This end piece holds a servo motor's drive-end bearing and shaft seal, and joins the motor's body to the machine; 3,000 are needed a year, for hosed-down lines. Measured from the mounting face, the machine needs a 114.3 mm pilot 2.5 mm high and four 3/8-16 threads on a 149.23 mm circle at 45 degrees; the 47 x 14 mm bearing starts 8 mm behind the face, the 40 x 7 mm seal 1.5 mm in front of it, and the body 12.7 mm behind it, with a 95 mm bore, M5 threads on a 120.6 mm circle at 56.5 degrees and each quarter turn, and a 3 mm dowel at radius 57 mm and 300 degrees. A plate with four M3 screws on a 55 mm circle clamps the bearing from behind, which brings 570 N radially and 305 N forward, while peak torque is 21 N m.

Bearing, seal, pilot and body must share one axis, so those faces are turned whatever the blank. A sand casting in A356 gives the blank with simple tooling. The flange is 127 mm square, which leaves 6 mm outside each 3/8-16 thread.

A spigot 7 mm long enters the body's bore with 0.05 mm of play and carries an O-ring groove 1.5 mm deep. The bearing sits against a 37 mm shoulder. Its boss stops 0.15 mm short of the ring's rear face, so the plate presses on the ring and not on the boss.

Between boss and spigot the metal would be about 22 mm thick, pilot included, and slow to freeze. Four pockets reach to 9 mm from the mounting face and leave a 6 mm rib toward each corner, with 3 degrees of draft. The M5 heads sink 7 mm deep; their 9.5 mm counterbores cut 1.6 mm into the pilot's rim, which still centres on the rest.

The model, in build123d:

```python
"""Front flange."""

import math
from build123d import *

FLANGE_SQUARE = 127
FLANGE_THICK = 12.7
FLANGE_CORNER = 10
PILOT_D = 114.3
PILOT_HIGH = 2.5
BOLT_CIRCLE = 149.23
MOUNT_THREAD = 9.525
FACE_SCREW_CIRCLE = 120.6
FACE_SCREW_ANGLE = 56.5
COUNTERBORE_D = 9.5
COUNTERBORE_DEEP = 7
LEAD_IN = 0.5
EDGE_BREAK = 0.3
FRONT_REGISTER_D = 95
SPIGOT_LONG, SPIGOT_PLAY = 7, 0.05
O_GROOVE_WIDE = 2.65
O_GROOVE_DEEP = 1.5
O_GROOVE_LAND = 2
BODY_SCREW_HOLE = 5.5
DOWEL_HOLE_D = 3.1
DOWEL_HOLE_DEEP = 3.5
DOWEL_RADIUS = 57
DOWEL_ANGLE = 300
FRONT_BEARING, FRONT_BEARING_AT = (20, 47, 14, 28.6), -8  # 6204, locating
FRONT_SHOULDER_AT = FRONT_BEARING_AT - FRONT_BEARING[2]
PLATE_NIP = 0.15  # the outer ring stands so far proud of its boss, and the plate bears on the ring
FRONT_BOSS_D, FRONT_BOSS_AT = 61, FRONT_SHOULDER_AT + PLATE_NIP
PLATE_SCREW_CIRCLE = 55
PLATE_SCREW = 3
PLATE_TAP_DRILL, PLATE_TAP_DEEP, PLATE_DRILL_DEEP = 2.5, 8.5, 10.5
POCKET_RADII, POCKET_FLOOR_AT, POCKET_CORNER, FLANGE_RIB, SAND_DRAFT = (33, 42.5), -9, 4, 6, 3
BEARING_SHOULDER_D = 37
SEAL_D = 40
SEAL_WIDE = 7
SEAL_AT = 1.5


def polar(radius, angle):
    return radius * math.cos(math.radians(angle)), radius * math.sin(math.radians(angle))


def slope(angle):
    return math.tan(math.radians(angle))


MOUNT_HOLES = [polar(BOLT_CIRCLE / 2, 45 + 90 * k) for k in range(4)]
FACE_SCREWS = [polar(FACE_SCREW_CIRCLE / 2, FACE_SCREW_ANGLE + 90 * k) for k in range(4)]
PLATE_SCREWS = [polar(PLATE_SCREW_CIRCLE / 2, 45 + 90 * k) for k in range(4)]
DOWEL = polar(DOWEL_RADIUS, DOWEL_ANGLE)


def chamfered(corners):
    """The points of a half section whose corners are (r, z), or (r, z, chamfer)."""
    points = []
    for k, (r, z, *size) in enumerate(corners):
        if not any(size):
            points.append((r, z))
            continue
        for other in (corners[k - 1], corners[(k + 1) % len(corners)]):
            share = size[0] / math.dist((r, z), other[:2])
            points.append((r + (other[0] - r) * share, z + (other[1] - z) * share))
    return points


def half_section(corners):
    """The sketch that is revolved about z."""
    with BuildSketch(Plane.XZ) as section:
        with BuildLine():
            Polyline(*chamfered(corners), close=True)
        make_face()
    return section.sketch


def drilled_section(d, deep, thread=0.0, thread_deep=0.0, point=140):
    """A blind hole down from z = 0 with its drill point, its thread at the major diameter and a chamfered mouth."""
    mouth = (thread or d) / 2
    steps = [(mouth, -thread_deep), (d / 2, -thread_deep)] if thread else []
    return half_section([(0, 0), (mouth + EDGE_BREAK, 0), (mouth, -EDGE_BREAK), *steps, (d / 2, -deep), (0, -deep - d / 2 / slope(point / 2))])


def blind_hole(*sizes, **more):
    with BuildPart() as hole:
        revolve(drilled_section(*sizes, **more), Axis.Z)
    return hole.part


def spigot_corners(register_d, root, way):
    """A spigot with its O-ring groove, from its root at z = root along way (1 or -1)."""
    r, floor = (register_d - SPIGOT_PLAY) / 2, register_d / 2 - O_GROOVE_DEEP
    near, far = root + way * O_GROOVE_LAND, root + way * (O_GROOVE_LAND + O_GROOVE_WIDE)
    return [(r, root), (r, near), (floor, near), (floor, far), (r, far), (r, root + way * SPIGOT_LONG, LEAD_IN)]


def flange_pockets(stock=0.0):
    # four pockets between bearing boss and spigot, which leave a rib toward each corner
    mouth = -FLANGE_THICK - SPIGOT_LONG - stock
    grow = stock * slope(SAND_DRAFT)
    with BuildPart() as pockets:
        with BuildSketch(Plane.XY.offset(mouth)) as outline:
            Circle(POCKET_RADII[1] + grow)
            Circle(POCKET_RADII[0] - grow, mode=Mode.SUBTRACT)
            for angle in (45, 135):
                Rectangle(FLANGE_SQUARE, FLANGE_RIB - 2 * grow, rotation=angle, mode=Mode.SUBTRACT)
            fillet(outline.vertices(), POCKET_CORNER + grow)
        extrude(amount=POCKET_FLOOR_AT - mouth, taper=SAND_DRAFT)
        fillet(pockets.edges().group_by(Axis.Z)[-1], 3)
    return pockets.part


bearing_r, seal_floor = FRONT_BEARING[1] / 2, SEAL_AT - SEAL_WIDE
with BuildPart() as flange:
    with BuildSketch():
        RectangleRounded(FLANGE_SQUARE, FLANGE_SQUARE, FLANGE_CORNER)
    extrude(amount=-FLANGE_THICK)
    chamfer(flange.edges().group_by(Axis.Z)[-1] + flange.edges().group_by(Axis.Z)[0], EDGE_BREAK)
    revolve(half_section([(0, 0), (PILOT_D / 2, 0), (PILOT_D / 2, PILOT_HIGH, EDGE_BREAK), (0, PILOT_HIGH)]), Axis.Z)
    # spigot and bearing boss
    revolve(half_section([(0, -FLANGE_THICK), *spigot_corners(FRONT_REGISTER_D, -FLANGE_THICK, -1), (FRONT_BOSS_D / 2, -FLANGE_THICK - SPIGOT_LONG),
                          (FRONT_BOSS_D / 2, FRONT_BOSS_AT, LEAD_IN), (0, FRONT_BOSS_AT)]), Axis.Z)
    add(flange_pockets(), mode=Mode.SUBTRACT)
    # seal seat, shoulder and bearing seat
    revolve(half_section([
        (0, PILOT_HIGH), (SEAL_D / 2 + LEAD_IN, PILOT_HIGH), (SEAL_D / 2, PILOT_HIGH - LEAD_IN), (SEAL_D / 2, seal_floor),
        (BEARING_SHOULDER_D / 2, seal_floor), (BEARING_SHOULDER_D / 2, FRONT_BEARING_AT), (bearing_r, FRONT_BEARING_AT),
        (bearing_r, FRONT_BOSS_AT + LEAD_IN), (bearing_r + LEAD_IN, FRONT_BOSS_AT), (0, FRONT_BOSS_AT)]), Axis.Z, mode=Mode.SUBTRACT)
    with Locations(*MOUNT_HOLES):
        CounterSinkHole(MOUNT_THREAD / 2, MOUNT_THREAD / 2 + LEAD_IN, FLANGE_THICK, 90)
    with Locations(*FACE_SCREWS):
        CounterBoreHole(BODY_SCREW_HOLE / 2, COUNTERBORE_D / 2, COUNTERBORE_DEEP, FLANGE_THICK)
    with Locations(Pos(*DOWEL, -FLANGE_THICK) * Rot(X=180)):
        add(blind_hole(DOWEL_HOLE_D, DOWEL_HOLE_DEEP), mode=Mode.SUBTRACT)
    with Locations(*[Pos(*at, FRONT_BOSS_AT) * Rot(X=180) for at in PLATE_SCREWS]):
        add(blind_hole(PLATE_TAP_DRILL, PLATE_DRILL_DEEP, PLATE_SCREW, PLATE_TAP_DEEP), mode=Mode.SUBTRACT)

result = flange.part
```
